We need a fixed guard between the grease and the cables in the waist joint of a robot arm. Take z = 0 at the underside of the fixed collar, z up, on the joint's axis.

- The collar has a 45 mm bore, with a recess for a 45 x 2 O-ring at its lower mouth. The guard closes that recess.
- Above it, a reducer turns with a 49 mm bore.
- A 45 x 58 x 7 lip seal sits in the turret from z = 114 to 121 and turns ±165° on the guard. From z = 121 up, the turret closes in to a 42 mm bore.
- Inside, a plastic cable sleeve of 39 mm outside diameter turns with the turret.
- Screw heads under the collar leave a circle of 90 mm free.
- A grease way 6.6 mm wide runs through the collar at z = 11, along −y from radius 28 outwards. Nothing may break into it.

The turret and its seal are already in place when this part goes in from below. We build 300 a year.

The seal fixes the outside at 45 mm and the turning sleeve needs more than 39 mm inside. I make the tube 44.96 mm outside and 40 mm inside. That leaves a 2.5 mm wall, 0.5 mm a side to the sleeve and 2 mm to the reducer.

So thin a tube, with a seal running on it, is turned from hollow C45 bar between chuck and centre, then drilled and blackened.

A flange 72 mm across and 4 mm thick presses the O-ring into its recess and stays inside the 90 mm circle. Four M4 screws on a 62 mm circle hold it. They stand at 45°, so their threads in the collar miss the grease way.

The tube ends at z = 120.5, past the seal's lip and 0.5 mm short of the turret's floor above it. A 1 mm chamfer at the top opens the lip as the tube is pushed up from below.

The model, in OpenSCAD:

```openscad
// Cable tube. The collar's underside, z = 0 in the brief, lies at z = 187 here.

$fn = 96;
eps = 0.01;

LEAD_IN = 0.5;
SLIP = 0.04;
CLEARANCE = 4.5;  // M4

WAIST_SEAL = [45, 58, 7];
BASE_H = 192;
COLLAR_SPIGOT = BASE_H - 5;
GEAR_ROOM_TOP = 301;
SEAL_FLOOR = GEAR_ROOM_TOP + WAIST_SEAL[2];
CABLE_TUBE_D = WAIST_SEAL[0];
CABLE_BORE_D = 40;
CABLE_TUBE_TOP = SEAL_FLOOR - 0.5;  // keeps the grease in
CABLE_FLANGE_D = 72;
CABLE_FLANGE_T = 4;
CABLE_TUBE_CHAMFER = 1;

module bolt_circle(across, count, start = 0) {
    for (k = [0 : count - 1])
        rotate([0, 0, start + 360 * k / count])
            translate([across / 2, 0, 0])
                children();
}

module cable_tube() {
    bore = CABLE_BORE_D / 2;
    flange = CABLE_FLANGE_D / 2;
    tube = (CABLE_TUBE_D - SLIP) / 2;
    bottom = COLLAR_SPIGOT - CABLE_FLANGE_T;
    c = CABLE_TUBE_CHAMFER;

    rotate_extrude()
        polygon([
            [bore, bottom + c],
            [bore + c, bottom],
            [flange - LEAD_IN, bottom],
            [flange, bottom + LEAD_IN],
            [flange, COLLAR_SPIGOT],
            [tube, COLLAR_SPIGOT],
            [tube, CABLE_TUBE_TOP - c],
            [tube - c, CABLE_TUBE_TOP],
            [bore + c, CABLE_TUBE_TOP],
            [bore, CABLE_TUBE_TOP - c]
        ]);
}

module cable_tube_holes() {
    translate([0, 0, COLLAR_SPIGOT - CABLE_FLANGE_T - eps])
        bolt_circle(62, 4, 45)
            cylinder(d = CLEARANCE, h = CABLE_FLANGE_T + 1);
}

difference() {
    cable_tube();
    cable_tube_holes();
}
```
